In a vane drive, a fixed nylon divider separates two air pockets, and this part seals all round it. It lies in a groove 1.5 mm wide that runs round the divider in the plane of the shaft's axis. The sealing faces, measured from that axis, are the chamber's bore at 23 mm radius, two end walls 16 mm apart with 2.3 mm corners between, and a turning hub of 7.5 mm radius. The groove's floor lies 1.3 mm behind each of these faces. These are sizes at mid-length: the divider has 0.6 degrees of draft both ways from there, so toward the end walls the groove widens to nearly 1.7 mm, and at bore and hub its floor sinks up to 0.07 mm deeper. The hub is glass-filled nylon with 0.6 degrees of draft, so its radius varies by 0.07 mm either way. It swings 180 degrees, up to three cycles a second, with as much as 8 bar across the seal. A nitrile seal on the vane's hub touches this one at its ends. Grease, -10 to 60 °C. Yearly need: 10,000.

Four separate strips would leak at their corners, so this is one closed frame, stretched over the divider into its groove. Glass-filled nylon wears soft rubber, and nitrile tends to cling to nitrile. Polyurethane of 80 Shore A avoids both and can be injection-moulded.

The frame is 1.4 mm thick, so it slips into the 1.5 mm groove. Toward every sealing face it tapers at 30 degrees a side to a lip 0.3 mm wide. A narrow lip keeps friction down on the hub, and the taper leaves room for squeezed material. The lips stand 0.2 mm beyond the walls and bore: 1.5 mm high in 1.3 mm of room, or 13 % squeeze.

At the hub I add half of its draft to that, which makes the frame 1.535 mm high there. From the middle to the thick end the groove's floor recedes as fast as the hub grows, so the room stays 1.3 mm and the squeeze 15 %. Toward the thin end hub and floor draw apart, to 1.44 mm of room. The squeeze falls to about 6 % there, just under 0.1 mm. A moulding tolerance of 0.05 mm each on frame and groove can use that up, even before the shaft's play, so the frame as drawn may leak at the thin end.

This must change: the frame's back at the hub has to lean with the groove's floor, as it already does at the bore. The frame is then 1.605 mm high at both ends of the hub. That leaves 0.165 mm of squeeze at the thin end, or 10 %, and 0.305 mm at the thick end, or 19 %.

CAD program (build123d, mm):

```python
"""Divider seal. A polyurethane frame with a lip all round, which bears the glass-filled hub and doesn't cling to the vane's nitrile; x along the radius, z along the shaft."""

import math
from build123d import *

BORE_R = 23
WIDTH = 16
CORNER = 2.3
WALL = WIDTH / 2  # each end wall, from the middle of the housing
HUB_R = 7.5
SEAL_H = 1.3
SQUEEZE = 0.2
LIP_TIP, LIP_ANGLE = 0.3, 30  # every sliding seal bears on a lip this narrow
HUB_HALF = WALL - SEAL_H
MOULD_DRAFT = 0.6
FRAME_T = 1.4


def slope(angle):
    return math.tan(math.radians(angle))


def chamber_section(grow=0.0, inner=0.0):
    """The chamber from the radius inner outward, about its middle, larger all round by grow."""
    with BuildSketch(Plane.XZ) as half:
        with Locations((inner, 0)):
            Rectangle(BORE_R + grow - inner, WIDTH + 2 * grow, align=(Align.MIN, Align.CENTER))
        fillet(half.vertices().group_by(Axis.X)[-1], CORNER + grow)
    return half.sketch


def seal_room(grow, inner=0.0):
    """The chamber's section for a moulded piece: its rim has draft both ways from the middle."""
    r, half = BORE_R + grow, WIDTH / 2 + grow
    with BuildSketch(Plane.XZ) as shape:
        lean = half * slope(MOULD_DRAFT)
        Polygon((inner, -half), (r - lean, -half), (r, 0), (r - lean, half), (inner, half), align=None)
        fillet(shape.vertices().group_by(Axis.X)[1], CORNER + grow)
    return shape.sketch


def lipped(width, inner, inner_lip):
    """A plate of the chamber's section that tapers from width to a lip at its edge; drawn unsqueezed."""
    rise = (width - LIP_TIP) / 2 / slope(LIP_ANGLE)
    foot, tip = chamber_section(SQUEEZE - rise, inner + inner_lip * rise), chamber_section(SQUEEZE, inner)
    with BuildPart() as plate:
        loft([shape.moved(Location((0, y / 2, 0))) for shape, y in ((foot, -width), (tip, -LIP_TIP), (tip, LIP_TIP), (foot, width))], ruled=True)
    return plate.part


with BuildPart() as seal:
    add(lipped(FRAME_T, HUB_R - SQUEEZE - HUB_HALF * slope(MOULD_DRAFT) / 2, True))
    extrude(seal_room(-SEAL_H, HUB_R + SEAL_H), FRAME_T, both=True, mode=Mode.SUBTRACT)

result = seal.part
```
